The last thing to touch the floor behind our scrubbing robot is a mop pad that wipes off the film of water. We need that pad, 3,000 a year for new robots, and spares on top.

It goes under a carrier whose rim measures 340 × 26 mm with 5 mm corners, and it should cover all of it. Take the carrier's flat underside as datum. The scrub roller on the same deck reaches 7 mm below it. The roller must bear first: the pad may touch only once the roller's pile has given by 0.5 to 1.5 mm. The whole deck presses with 60 N.

A rubber blade hangs 17 mm ahead of the carrier's middle line and may bend back against the pad. Cleaners peel the pad off by hand and press on a new one. It works wet, with detergent.

The pad must soak up a film, give a little and be cheap to replace. Felt does all three, and it can be stamped from sheet with a steel-rule die, so a plain flat outline is best.

The outline follows the carrier's rim: 340 × 26 mm with 5 mm corners. No hard edge then stands out past the felt, and the blade ahead can only lean on something soft.

Thickness decides which tool bears first. At 6 mm the pad's face is 1 mm above the roller's underside, so the roller's pile gives by 1 mm before the pad touches. Even if the pad took all 60 N, the pressure would be 60 / (340 × 26) = 0.007 MPa, which the felt carries easily.

There are no holes or pockets. The flat back clings to hook tape on the carrier, whose thickness may use up no more than half of that 1 mm.

The model, in build123d:

```python
"""Mop pad. z = 0 is its wiping face, and the carrier's underside lies at z = 6; y counts backward from the drive wheels' axis."""

import math
from build123d import *

def rect(u0, u1, v0, v1, r=0):
    """Corners of a rectangle, each with its radius."""
    (u0, u1), (v0, v1) = sorted((u0, u1)), sorted((v0, v1))
    return [(u0, v0, r), (u1, v0, r), (u1, v1, r), (u0, v1, r)]


def pad(centre, du, dv, r=0):
    """The same about a centre."""
    return rect(centre[0] - du / 2, centre[0] + du / 2, centre[1] - dv / 2, centre[1] + dv / 2, r)


MOP_Y, MOP_HALF, MOP_W, MOP_T = 228, 170, 26, 6


def level(axis, at):
    """The sketch plane square to an axis. Its coordinates are (y, z), (x, z) or (x, y)."""
    return {"x": Plane.YZ.offset(at), "y": Plane.XZ.offset(-at), "z": Plane.XY.offset(at)}[axis]


def spot(axis, point, at):
    """The point in space that lies in such a sketch."""
    return level(axis, at).from_local_coords(point)


def outline(corners, inset=0):
    """A face of lines and arcs from corners (u, v, radius), drawn in all round by inset."""
    points = [Vector(c[0], c[1]) for c in corners]
    if sum(p.cross(q).Z for p, q in zip(points, points[1:] + points[:1])) < 0:
        return outline(corners[::-1], inset)
    bends = []
    for k, (corner, p) in enumerate(zip(corners, points)):
        come, go = (p - points[k - 1]).normalized(), (points[(k + 1) % len(points)] - p).normalized()
        turn = math.atan2(come.cross(go).Z, come.dot(go))
        inward = Vector(0, 0, 1).cross(come + go).normalized()
        p += inward * (inset / math.cos(turn / 2))
        sense = math.copysign(1, turn)
        r = max(corner[2] - sense * inset, 0.4) if any(corner[2:]) else 0
        leg = r * math.tan(abs(turn) / 2)
        bends.append((p - come * leg, p + inward * (sense * r * (1 / math.cos(turn / 2) - 1)), p + go * leg, r))
    edges = []
    for (start, middle, end, r), following in zip(bends, bends[1:] + bends[:1]):
        edges += [Edge.make_three_point_arc(start, middle, end)] if r else []
        edges += [Edge.make_line(end, following[0])] if (following[0] - end).length > 1e-6 else []
    return Face(Wire(edges))


def prism(corners, start, end, axis="z", inset=0, draft=0, edge=0):
    """An outline extruded from start to end. It narrows by draft on the way, and edge rounds the far end."""
    with BuildPart() as body:
        first = level(axis, start) * outline(corners, inset)
        if draft:
            loft([first, level(axis, end) * outline(corners, inset + abs(end - start) * math.tan(math.radians(draft)))], ruled=True)
        else:
            extrude(first, amount=end - start, dir=spot(axis, (0, 0), 1))
        if edge > 0:
            fillet([e for e in body.edges() if abs(tuple(e @ 0.5)["xyz".index(axis)] - end) < 1e-4], edge)
    return body.part


MOP = pad((0, MOP_Y), 2 * MOP_HALF, MOP_W, 5)

with BuildPart() as mop:
    add(prism(MOP, 0, MOP_T))

result = mop.part
```
